Eight of these carry a 300 mm silicon wafer by the rim of its back inside a storage case. A lid presses the wafer down on them.

- Seat: a flat plastic pad with an upright peg, 4.2 mm in diameter and 2 mm high, its top edge rounded 0.5 mm.
- The unloaded wafer's back lies 4.5 mm above the pad.
- The lid pushes the wafer down by 0 to 1 mm, depending on how the case flexes. At 0.65 mm each cushion should push back with 0.5 to 2 N.
- Contact may spread no more than 4 mm from the peg's axis.
- It must not scratch or stain silicon, nor give off vapours, at 10 to 40 °C.
- Worn ones are changed by hand, without tools or glue.
- 16,000 are needed a year.

A solid rubber button would be too stiff for a 1 mm squeeze at about 1 N, so the cushion is a hollow dome: 6 mm across, 4.5 mm high, with an even 1 mm wall. I choose 50 Shore A silicone, which is soft and clean against the wafer. The estimate is 1.1 N at 0.65 mm, to be tested.

The 4 mm bore stretches 0.2 mm over the peg. That grips it, yet it pulls off by hand. Inside, the crown is 3.5 mm above the pad, so 1.5 mm stays free over the peg and the dome does not bottom at full squeeze.

The round crown meets the wafer near the peg's axis, and the whole cushion stays within about 3 mm of it. With a straight bore below the dome there is no undercut; it is moulded from platinum-cured silicone and post-cured to drive off vapours.

The part in FreeCAD (millimetres):

```python
"""Cushion. A hollow dome of 50 Shore A silicone, drawn free."""

import FreeCAD as App
import Part
from FreeCAD import Vector

SEAT_Z = -1.5
LEDGE_Z = -6
CUSHION_D = 6
CUSHION_T = 1

height = SEAT_Z - LEDGE_Z


def dome(radius, top):
    """A cylinder from z = 0 with a hemisphere on it, up to top."""
    wall = top - radius
    cylinder = Part.makeCylinder(radius, wall)
    cap = Part.makeSphere(radius, Vector(0, 0, wall), Vector(0, 0, 1), 0, 90, 360)
    return cylinder.fuse(cap)


outer = dome(CUSHION_D / 2, height)
inner = dome(CUSHION_D / 2 - CUSHION_T, height - CUSHION_T)
cushion = outer.cut(inner).removeSplitter()

result = cushion
Part.show(result)
```
